- Hangs the pan drive's housing under the deck plate of a robot's water cannon, and keeps water out where the turning pipe comes through.
- Datum: underside of the deck plate. The plate is 8 mm thick, with a 113.4 mm hole.
- The housing's flat top lies 22.8 mm below. It is 142 mm across, with a recess 105 mm wide and 10 mm deep.
- Plate and housing share six screw places on a 125 mm circle, at ±23°, ±69° and ±115°: 6.6 mm holes in the plate, M6 threads in the housing.
- The pipe's collar is 85 mm across. A rotary seal of 85 x 105 x 10 mm runs on it.
- A stop arm sweeps 0.5 mm above the plate.
- Must keep pipe and housing on one axis.
- Loads: 4,000 N down; 190 N m of tipping from the jet.
- Standing water on the deck. 120 a year.

All its faces are round and share one axis, so this is a ring turned from 6061 tube, then drilled and anodised.

At the bottom a 4 mm register, 104.94 mm across, centres the housing in its recess. The body is 138 mm across and 22.8 mm high, and fills the gap to the plate. Six 6.6 mm holes let long M6 screws pass through plate and ring into the housing. They leave a gap of 130° on one side, and the screws next to it stand 69 + 62.5 x cos 65° = 95 mm from the ring's far edge. If one of these alone held the tipping moment, it would carry 190 / 0.095 = 2.0 kN. The 4,000 N hangs on the six screws too and adds 0.67 kN to each. That makes 2.7 kN, which an M6 takes.

Above the body a 113 mm neck rises through the plate and ends level with its top. The seal sits in the neck's mouth, so water at the pipe stops at deck level and cannot stand in a well round it. Water can still run down the 0.2 mm gap round the neck and down the screw holes, so the body's upper and lower faces are both bedded in liquid gasket, all round each hole. The neck leaves 4 mm of wall outside the seal, and it passes under the stop arm.

The 96 mm bore below clears the collar by 5.5 mm all round, so only the seal touches it.

The part in build123d (millimetres):

```python
"""Pan pedestal. z points up from the housing's flat top, so the deck plate's underside is at z = 22.8. The brief's screw angles count from -x."""

import math
from build123d import *

DECK_Z = 386
GASKET_T = 2
SEAT_T = 8
BEND_R = 76.2
INLET_Z = 200
HOUSING_TOP = 22
DIRT_SEAL, REGISTER_H = (85, 105, 10), 4
SWIVEL_SCREW_R, SWIVEL_SCREW_ANGLES = 62.5, range(65, 296, 46)
SOCKET_END = -67
PAN_Z = INLET_Z + BEND_R - SOCKET_END
SEAT_Z = DECK_Z + GASKET_T
PEDESTAL_H = SEAT_Z - PAN_Z - HOUSING_TOP
DOWN = (Align.CENTER, Align.CENTER, Align.MAX)


def polar(r, angle, centre=(0, 0)):
    return (centre[0] + r * math.cos(math.radians(angle)), centre[1] + r * math.sin(math.radians(angle)))


def spots(points, z=0, frame=Location()):
    return [frame * Pos(*p, z) for p in points]


def outline(points, plane=Plane.XY):
    """A closed figure. A third number rounds that corner, or chamfers it if negative."""
    corners = []
    for before, point, after in zip(points[-1:] + points[:-1], points, points[1:] + points[:1]):
        at, size = Vector(point[:2]), point[2] if len(point) > 2 else 0
        back, ahead = (Vector(before[:2]) - at).normalized(), (Vector(after[:2]) - at).normalized()
        half = math.radians(back.get_angle(ahead)) / 2
        leg = size / math.tan(half) if size > 0 else -size
        crown = at + (back + ahead).normalized() * (size / math.sin(half) - size) if size > 0 else None
        corners.append((at + back * leg, crown, at + ahead * leg))
    with BuildSketch(plane) as sketch:
        with BuildLine():
            for (start, crown, end), following in zip(corners, corners[1:] + corners[:1]):
                if crown is not None:
                    ThreePointArc(start, crown, end)
                elif start != end:
                    Line(start, end)
                if (following[0] - end).length > 1e-6:
                    Line(end, following[0])
        make_face()
    return sketch.sketch


def section(*points):
    """The half section of a round piece, as (radius, z)."""
    return outline(list(points), Plane.XZ)


def holes(d, depth, places):
    """Drills the part being built; each place stands on the face, its z pointing out."""
    with Locations(*places):
        Cylinder(d / 2, depth, align=DOWN, mode=Mode.SUBTRACT)


SWIVEL_SCREWS = [polar(SWIVEL_SCREW_R, a) for a in SWIVEL_SCREW_ANGLES]

top, seat, register = PEDESTAL_H + SEAT_T, DIRT_SEAL[1] / 2, DIRT_SEAL[1] / 2 - 0.03
with BuildPart() as pedestal:
    revolve(section((48, -REGISTER_H), (register, -REGISTER_H, -0.5), (register, 0), (69, 0, -0.5), (69, PEDESTAL_H, -0.5), (56.5, PEDESTAL_H), (56.5, top, -0.8), (seat, top, -0.8), (seat, top - DIRT_SEAL[2]), (48, top - DIRT_SEAL[2])), axis=Axis.Z)
    holes(6.6, PEDESTAL_H, spots(SWIVEL_SCREWS, PEDESTAL_H))

result = pedestal.part
```
